- Last reduction step of a robot cleaner's wheel drive. Together with the motor, which is shorted when it is off, it must also hold the wheel.
- Mate: a plastic worm wheel of 32 teeth, module 1, 20 degree pressure angle, 6 mm wide, its teeth slanted 6.3 degrees for a right-hand worm. The axes cross at 90 degrees, 20.5 mm apart.
- Datum: a 4.5 mm shoulder on the steel worm shaft. The wheel's axis lies 6 mm below it, and the flange of the lower bush 12.2 mm below it.
- Shaft below the shoulder: 2.93 mm, with a knurl that adds about 0.15 mm.
- The worm turns in a greased channel 12.8 mm wide.
- 2,240 rpm both ways; 0.12 N m at the wheel, 0.5 N m at peak.
- 60,000 a year, two in each robot.

The wheel's pitch diameter is 32 mm, so 20.5 mm between the axes leaves 9 mm for the worm. One start gives a lead angle of atan(1/9) = 6.3 degrees, which holds the wheel as long as friction stays above about 0.1. Grease can bring brass on plastic down to about 0.05, and then the worm alone doesn't hold: at 0.12 N m, or 7.5 N, the wheel drives it back with 7.5 N x tan(6.3° - 3.0°) x 4.5 mm = 2 N mm. A shorted motor brakes only while it turns, so friction in the bushes and the motor must take that, or the wheel creeps. The hold has to be tried on a greased drive.

Free-cutting brass turns quickly, takes a clean thread and runs well on greased plastic. At peak the thrust is 0.5 N m / 16 mm = 31 N, which the worm passes to the shoulder or to the bush.

The worm is 12 mm long, so it fills the space with 0.2 mm to spare. Its ends are chamfered to just below the root, and the thread runs out blunt instead of in a thin, sharp edge. That leaves 7.3 mm of full thread. Tooth contact reaches at most 1 / tan 20° = 2.75 mm from the middle, and the full thread reaches 3.65 mm.

The bore is 3.0 mm, for a press on the knurl, with 1.75 mm of brass between it and the root. The shaft's plain end, which runs in the lower bush, must pass through first, and has 0.07 mm to spare. The knurl, at about 3.08 mm, then bites by about 0.08 mm. A bore of 2.9 mm would be too tight: the plain end would be 0.03 mm too thick for it, and the knurl 0.18 mm.

CAD program (CadQuery, mm):

```python
"""Wheel worm. z = 0 is its middle, level with the wheel's axis, which lies on the +x side; the shaft's shoulder is at z = 6."""

import math
import cadquery as cq

WORM_MODULE = 1
WORM_PITCH_D = 9
WORM_LENGTH = 12
WORM_RUN_OUT = 0.1  # the chamfers end this far under the worm's root
PIN_D = 3


def worm_groove(module):
    """Depth, and width at the root, of a worm's groove of 40 degrees."""
    return 2.25 * module, round(module * (math.pi / 2 + 0.04 - 2.5 * math.tan(math.radians(20))), 2)


def worm(module, pitch_diameter, length, hole_d):
    """A single-start, right-handed worm; its groove crosses +x at z = 0. Its ends are chamfered to the root, so that the thread runs out blunt."""
    lead, tip, (depth, root_width) = math.pi * module, pitch_diameter / 2 + module, worm_groove(module)
    mouth = root_width / 2 + (depth + 0.1) * math.tan(math.radians(20))
    turn = (
        cq.Workplane("XZ")
        .polyline([(tip - depth, -root_width / 2), (tip + 0.1, -mouth), (tip + 0.1, mouth), (tip - depth, root_width / 2)])
        .close()
        .sweep(cq.Wire.makeHelix(lead, lead, tip), isFrenet=True)
    )
    turns = math.ceil(length / 2 / lead) + 1
    part = (
        cq.Workplane("XY", origin=(0, 0, -length / 2))
        .circle(tip)
        .extrude(length)
        .edges("%CIRCLE")
        .chamfer(depth + WORM_RUN_OUT)
        .rotate((0, 0, 0), (0, 0, 1), 100)
    )
    for k in range(-turns, turns):
        part = part.cut(turn.translate((0, 0, k * lead)))
    bore = cq.Workplane("XY", origin=(0, 0, -length / 2)).circle(hole_d / 2).extrude(length)
    return part.cut(bore)


WHEEL_WORM = (WORM_MODULE, WORM_PITCH_D, WORM_LENGTH, PIN_D)  # the shaft's plain end passes through the bore, and its knurl bites

result = worm(*WHEEL_WORM)
```
